The palm of a weak, sometimes wet hand bears on the back of a pistol grip, and we want the left side soft and not slippery there. Take the pole's axis at the handle's front face as datum, x back and y down, in mm. The grip's outer surface must stay as it is: its back edge is at x 118 at 20 down, 136 at 46, 152 at 73 and 172 at 96, and its half width is 12.5 to 14. The hard shell beneath is glass-filled nylon and can be recessed to suit you. Stay behind the trigger's groove, whose rear edge runs from (90, 18) to (108, 53) and on down, and above the butt at 100. A matching pad on the right meets yours at the middle seam. Squeezes reach 150 N. We need 200,000 a year.

A glued pad could peel in a wet hand, so I mould this one straight on to the shell, in a TPE grade that bonds to nylon.

It is an even skin, 1.8 mm thick, that follows the grip's surface and lies flush with it. An even skin fills evenly and leaves the shell beneath with an even recess.

The pad covers the back of the grip from 2 mm below the pole's axis to 97.5 mm, which stops it short of the butt. Its front edge runs in a long curve from x 90 at the top to x 142 at the bottom, well behind the trigger's groove. The edge leans 1° so that the skin widens outward and the recess draws cleanly. At the seam it runs right up to the middle plane, where it meets the other pad.

CAD program (CadQuery, mm):

```python
"""Left grip pad. From the pole's axis at the handle's front face, x runs back, y up (the brief's y runs down) and z to the left."""

from math import hypot, radians, tan
import cadquery as cq

DRAFT = 1
SLOPE = tan(radians(DRAFT))
WALL = 2.2
COLLAR_D = 29
BARREL = [(0, -14.5, 14.5, 14.5), (19, -14.5, 15, 14.5), (38, -14.5, 15.5, 14.5), (56, -14.5, 15.5, 14.5),  # x, bottom, top, half width
          (73, -17, 15, 14.5), (88, -21, 13.5, 14.5), (101, -20, 11.5, 14), (112, -14, 9, 12), (120, -9, 6, 8.5), (125, -5, 3, 4.5), (127, -1.5, 0.5, 1.5)]
GRIP = [(-1, 84, 124, 9.5), (9, 83.5, 120.5, 12), (20, 85.5, 118.5, 12.5), (33, 89.5, 126.5, 13), (46, 94, 136.5, 13),  # depth, front, back, half width
        (60, 98.5, 145, 13), (73, 102.5, 152, 13), (83, 105.5, 156.5, 13), (88, 107, 161, 13), (92, 108.5, 168, 13.5), (96, 110.5, 172, 14), (101, 113, 172.5, 14.5)]
GRIP_H, BUTT_EDGE, GRIP_BLEND = 100, 2, 8
PAD_TOP, PAD_BOTTOM, PAD_FRONT, PAD_BACK = -2, -97.5, 90, 180
PAD = [(PAD_BACK, PAD_TOP, 0), (PAD_FRONT, PAD_TOP, 2.5), (121, -40, 120), (142, PAD_BOTTOM, 10), (PAD_BACK, PAD_BOTTOM, 0)]  # x, y, corner radius
PAD_T = 1.8  # the pad is a skin on each shell


def rounded(corners):
    """An outline through (x, y, corner radius)."""
    outline = cq.Face.makeFromWires(cq.Wire.makePolygon([cq.Vector(x, y, 0) for x, y, _ in corners], close=True))
    for x, y, radius in corners:
        if radius:
            corner = min(outline.Vertices(), key=lambda v: (v.Center() - cq.Vector(x, y, 0)).Length)
            outline = outline.fillet2D(radius, [corner])
    return outline


def drafted(outline, height, angle=DRAFT):
    """An outline raised from z = 0, with sides that lean in."""
    return cq.Workplane(obj=cq.Solid.extrudeLinear(outline, cq.Vector(0, 0, height), angle))


def arch(plane, at, a, b, height, full):
    """A closed bow from a to b: half an ellipse if full is 1/3, squarer if it is more."""
    top = height * (1 + 1 / (3 * full))
    points = [plane.toWorldCoords((x, y, at)) for x, y in ((a, 0), (a, top), (b, top), (b, 0))]
    bow = cq.Edge.makeBezier(points)
    curve = bow._geomAdaptor().Curve().Bezier()
    for pole in (2, 3):  # the weights of the two upper poles
        curve.SetWeight(pole, full)
    return cq.Wire.assembleEdges([bow, cq.Edge.makeLine(points[-1], points[0])])


def half_loft(plane, rows, full):
    return cq.Workplane(obj=cq.Solid.makeLoft([arch(plane, at, a, b, half, full) for at, a, b, half in rows]))


def handle_body(inset=0):
    """The left half of barrel and grip, or of the room that lies so far inside them."""
    slim, length = 1 - 2 * inset / COLLAR_D, BARREL[-1][0]
    barrel = half_loft(cq.Plane.named("YZ"), [(x + inset * (1 - 2 * x / length), a * slim, b * slim, half * slim) for x, a, b, half in BARREL], 1 / 3)
    rakes = [hypot(1, (b[2] - a[2]) / (b[0] - a[0])) for a, b in zip([GRIP[0], *GRIP], [*GRIP[1:], GRIP[-1]])]
    grip = half_loft(cq.Plane.named("XZ"), [(depth, a + inset, b - inset * rake, half - inset) for (depth, a, b, half), rake in zip(GRIP, rakes)], 3)
    butt = cq.Plane(origin=(0, min(inset, WALL) - GRIP_H, 0), xDir=(1, 0, 0), normal=(0, 1, -SLOPE))
    body = grip.union(barrel).intersect(cq.Workplane(butt).rect(500, 100).extrude(150))
    if not inset:  # the arches that leave the middle plane are, from the front: nose, throat and butt
        for k, radius in ((1, GRIP_BLEND), (-1, BUTT_EDGE)):
            arches = body.edges().filter(lambda e: WALL <= e.positionAt(0.5).z <= COLLAR_D)
            body = arches.sort(lambda e: e.positionAt(0.5).x)[k].fillet(radius)
    return body


def pad_room():
    """The recess that the pad fills."""
    return drafted(rounded(PAD), COLLAR_D / 2 + 1, -DRAFT).cut(handle_body(PAD_T))


pad = handle_body().intersect(pad_room())

result = pad
```
